The front wall of a painting robot's wrist closes the housing and holds the drive that spins the gun's rod; 40 a year. Taking the rod's axis and the housing's open end as datum, the opening is 84 wide, from 35 below the axis to 26 above; a plate below has M4 threads at (±12, -30) and (±32, -30), and a hood has M4 threads at (±33, 17). A gearhead with a 36 pilot and four M4 clearance holes on a 46 circle, at 45°, faces forward 15 behind the datum, its own bearings 7 further back, and the rod's collar, turning 14 in front of it, has a shank that runs in a bearing 30 x 42 x 7 and a seal 32 x 44 x 4. The 2 kg gun hangs about 200 mm out, in paint mist.

The gun's weight on a 200 mm lever would fall entirely on the gearhead. A bearing in this wall takes it first. It sits 26.5 mm ahead of the gearhead's own bearings, so it carries about 19.6 × 222 / 26.5 = 164 N.

Seal, bearing and gearhead pilot must share one axis, so all three bores are cut from the front in one set-up, in 6061 flat bar.

The wall is 8 thick, enough for the 7 mm bearing but not for the seal as well. A round nose, 50 across and 5 high, holds the seal outside the bearing, where it keeps paint off the balls, and ends 1 short of the collar.

Behind, a boss of 44 by 41 reaches back 15 to the gearhead and takes four M4 threads 12.5 deep. The six wall screws are sunk 4.

The part in CadQuery (millimetres):

```python
"""Wrist end. z = 0 is the housing's open end, with z forward and y up; the rod's axis lies at y = 5."""

import math
import cadquery as cq

DRAFT = math.tan(math.radians(1.2))
PRESS = 0.02  # goes on a ground seat, or comes off a bored one
LEAD = 0.5  # lead-in chamfer
POINT = 0.18  # of a 140 degree drill, in diameters
PITCH = {2.5: 0.45, 3: 0.5, 4: 0.7, 5: 0.8, 6: 1, 8: 1.25, 10: 1.5, 12: 1.75, 16: 2}
CLEAR = {2.5: 2.9, 3: 3.4, 4: 4.5, 5: 5.5, 6: 6.6, 8: 9, 10: 11, 16: 17.5}
SEAT = {3: 6.5, 4: 8, 5: 10, 6: 11, 8: 15, 10: 18, 16: 28}
HOOD_R = 42
HOOD_EDGE = 5
WRIST_BACK, WRIST_FLOOR, WRIST_TOP = -30, -20, 31
END_WALL = 8
ROD_HEIGHT = 5
END_BOSS, WRIST_BEARING = (44, 41, 15), (30, 42, 7)  # carries the gearhead; 6806
ROD_SEAL, END_NOSE = (32, 44, 4), (50, 5)  # the seal lies before the bearing, in a nose of this diameter and height
ROD_SERVO_PCD = 46
HEAD_PILOT = 36
END_SCREWS, END_HOOD_SCREWS = [(-32, -25), (-12, -25), (12, -25), (32, -25)], [(-33, 22), (33, 22)]
END_FACE = END_WALL + END_NOSE[1]


def end_bore():
    seal, bearing, pilot = ROD_SEAL[1] / 2, (WRIST_BEARING[1] - PRESS) / 2, HEAD_PILOT / 2
    bearing_floor = END_WALL - WRIST_BEARING[2]
    return (
        cq.Workplane("XZ", origin=(0, ROD_HEIGHT, 0))
        .polyline([
            (0, END_FACE),
            (seal + LEAD, END_FACE),
            (seal, END_FACE - LEAD),
            (seal, END_WALL),
            (bearing + LEAD, END_WALL),
            (bearing, END_WALL - LEAD),
            (bearing, bearing_floor),
            (pilot + LEAD, bearing_floor),
            (pilot, bearing_floor - LEAD),
            (pilot, -END_BOSS[2]),
            (0, -END_BOSS[2]),
        ])
        .close()
        .revolve(360, (0, 0), (0, 1))
    )


def tapped_hole(d, depth):
    """A tapped hole that runs up from z = 0, with its core drilled two pitches deeper."""
    core, deep = d - PITCH[d], depth + 2 * PITCH[d]
    return (
        cq.Workplane("XZ")
        .polyline([
            (0, 0),
            (d / 2, 0),
            (d / 2, depth),
            (core / 2, depth),
            (core / 2, deep),
            (0, deep + POINT * core),
        ])
        .close()
        .revolve(360, (0, 0), (0, 1))
        .val()
    )


top = HOOD_R - (WRIST_TOP - WRIST_FLOOR) * DRAFT
wall = (
    cq.Workplane("XY")
    .polyline([
        (-HOOD_R, WRIST_BACK),
        (HOOD_R, WRIST_BACK),
        (HOOD_R, WRIST_FLOOR),
        (top, WRIST_TOP),
        (-top, WRIST_TOP),
        (-HOOD_R, WRIST_FLOOR),
    ])
    .close()
    .extrude(END_WALL)
    .edges("|Z and >Y")
    .fillet(HOOD_EDGE)
    .faces(">Z")
    .workplane(origin=(0, 0, END_WALL))
    .pushPoints(END_SCREWS + END_HOOD_SCREWS)
    .cboreHole(CLEAR[4], SEAT[4], 4)
)

nose = cq.Workplane("XY", origin=(0, ROD_HEIGHT, 0)).circle(END_NOSE[0] / 2).extrude(END_FACE)
boss = (
    cq.Workplane("XY", origin=(0, ROD_HEIGHT, 0))
    .rect(*END_BOSS[:2])
    .extrude(-END_BOSS[2])
    .edges("|Z")
    .fillet(2)
)

tap = tapped_hole(4, 12.5)
head_screws = (
    cq.Workplane("XY", origin=(0, ROD_HEIGHT, -END_BOSS[2]))
    .polarArray(ROD_SERVO_PCD / 2, 45, 360, 4)
    .eachpoint(lambda loc: tap.moved(loc), True)
)

result = wall.union(nose).union(boss).cut(end_bore()).cut(head_screws)
```
